- The bolted joint between a grab's lifting head and its body; everything hangs from it.
- Datum: the vertical centre line.
- Above: a round neck, 770 mm outside and 730 mm inside, stands on it for good.
- Below: a ring of 740 mm bore and 904 mm outside, with a 4 mm sheet hood clamped between. The ring has twelve M24 threads on an 850 mm circle, the first at 15°.
- Hexagon bolts go in from above and need room for a socket.
- Load: 123 kN pulling head and body apart, with hoisting shocks.
- Leads pass through the middle.
- Wet dust. Quantity 60 a year.

Each of the twelve bolts carries 123 / 12 = 10 kN. It pulls 50 mm outside the middle of the neck's wall, so it bends the flange. With 25 mm plate and about 200 mm of ring per bolt, the stress is 10,200 × 50 / (200 × 25² / 6) = 24 MPa. That leaves room for shocks and for bolts that share unevenly.

It is a flat ring of S355, laser cut complete with its holes, so nothing has to be machined. The holes are 26 mm, which lets twelve bolts find their threads after the neck's weld has pulled the ring a little.

The 704 mm bore leaves a 13 mm ledge inside the neck, so the neck can be welded on both sides. The outside is 920 mm, which keeps 22 mm of plate beyond the holes.

CAD program (CadQuery, mm):

```python
"""Head flange."""

from math import cos, radians, sin
import cadquery as cq


def circle_of(radius, count, first=0):
    return [
        (
            radius * cos(radians(first + 360 * i / count)),
            radius * sin(radians(first + 360 * i / count)),
        )
        for i in range(count)
    ]


COLUMN_R = 385
HEAD_BOLTS = circle_of(425, 12, 15)
FLANGE_T = 25
FLANGE_R = 460
NECK_T = 20
FLANGE_BORE = 2 * (COLUMN_R - NECK_T - 13)  # it leaves a land for the neck's inner weld
hole = 26

result = (
    cq.Workplane("XY")
    .circle(FLANGE_R)
    .circle(FLANGE_BORE / 2)
    .pushPoints(HEAD_BOLTS)
    .circle(hole / 2)
    .extrude(FLANGE_T)
)
```
